The front plate of an ion source closes its case and ends the magnetic circuit round the beam. Heights are from the case's front edge.

- Case: a steel tube, 140 mm outside, 137.6 mm inside, which brings the flux.
- The beam comes from a 41.5 mm mouth, 18.5 mm below. Opening: 70 to 80 mm, with the field gathered at its front edge.
- On radius 57:
  - 0°, 180°: 10-32 studs. Their shoulders are at −2.7 and must not touch when cold; the studs end at +7.7 and carry a 0.5 mm washer and a 3.2 mm nut.
  - 135°, 315°: 8 mm rods with 4.83 mm stems. The stems pass; the rods must not.
  - 45°, 225°: live 6.4 mm sleeves. Keep 3 mm clear; flanges of 22 mm shade these holes.
- Hot, the studs lift the plate by up to 0.5 mm; it must stay centred.
- Its orientation must show from the front.
- About 460 °C, vacuum; 150 a year.

The plate has to carry flux when hot and stay clean in vacuum, so it is 430, turned from a laser-cut blank.

It is 6 mm thick. A 140 mm rim, 3.5 mm thick, rests on the case, and a 136.9 mm spigot goes 2.5 mm inside. That leaves 0.2 mm above the studs' shoulders when cold, and 2 mm of spigot, chamfer included, still inside the case when the plate lifts by 0.5 mm. Washer and nut end 0.5 mm below the studs' tips.

The opening is 76 mm. Behind it a 45° bevel widens to 87 mm at the back, leaving a lip 0.5 mm high before its edge is broken. The metal nearest the beam is then at the front, and the field gathers there.

Studs and stems pass through 5.3 mm holes, which stop the 8 mm rods. The live sleeves get 13 mm holes, 3.3 mm clear all round and hidden under the flanges. A vee notch, 0.8 mm deep, marks the rim at 315°.

CAD program (OpenSCAD, mm):

```openscad
// Pole piece, front up. z = 0 is the spigot's back face, 2.5 mm behind the case's front edge.

$fn = 96;

NO10_CLEAR = 5.3;
EDGE = 0.4;  // broken edges
ROD_R = 57;
TIE_ANGLES = [0, 180];
CATHODE_ANGLES = [45, 225];
KNOB_ANGLES = [315, 135];
DIA = 140;
SHELL_WALL = 1.2;
SHELL_PLAY = 0.7;
POLE_RIM = 3.5;
APERTURE = 76;
LIP = 0.5;
POLE_T = 6;
POLE_BEVEL = 5.5;
POLE_HOLE = 13;
NOTCH_DEPTH = 0.8;
NOTCH_ANGLE = KNOB_ANGLES[0];
SPIGOT_D = DIA - 2 * SHELL_WALL - SHELL_PLAY;
eps = 0.01;


module holes(d, z0, z1, r, angles) {
    for (a = angles)
        rotate([0, 0, a])
            translate([r, 0, z0 - eps])
                cylinder(d = d, h = z1 - z0 + 2 * eps);
}

// The index mark: a 90 degree vee down the rim.
module notch(height) {
    rotate([0, 0, NOTCH_ANGLE])
        translate([DIA / 2 - NOTCH_DEPTH, 0, -eps])
            rotate([0, 0, -45])
                cube([POLE_RIM, POLE_RIM, height + 2 * eps]);
}

// The ring with its spigot, rim and bevelled aperture.
module ring() {
    rotate_extrude($fn = 360)
        polygon([
            [APERTURE / 2 + POLE_BEVEL, 0],
            [SPIGOT_D / 2 - EDGE, 0],
            [SPIGOT_D / 2, EDGE],
            [SPIGOT_D / 2, POLE_T - POLE_RIM],
            [DIA / 2, POLE_T - POLE_RIM],
            [DIA / 2, POLE_T - EDGE],
            [DIA / 2 - EDGE, POLE_T],
            [APERTURE / 2 + EDGE / 2, POLE_T],
            [APERTURE / 2, POLE_T - EDGE / 2],
            [APERTURE / 2, POLE_T - LIP]
        ]);
}

module pole() {
    difference() {
        ring();
        notch(POLE_T);
        holes(NO10_CLEAR, 0, POLE_T, ROD_R, concat(TIE_ANGLES, KNOB_ANGLES));
        holes(POLE_HOLE, 0, POLE_T, ROD_R, CATHODE_ANGLES);
    }
}

pole();
```
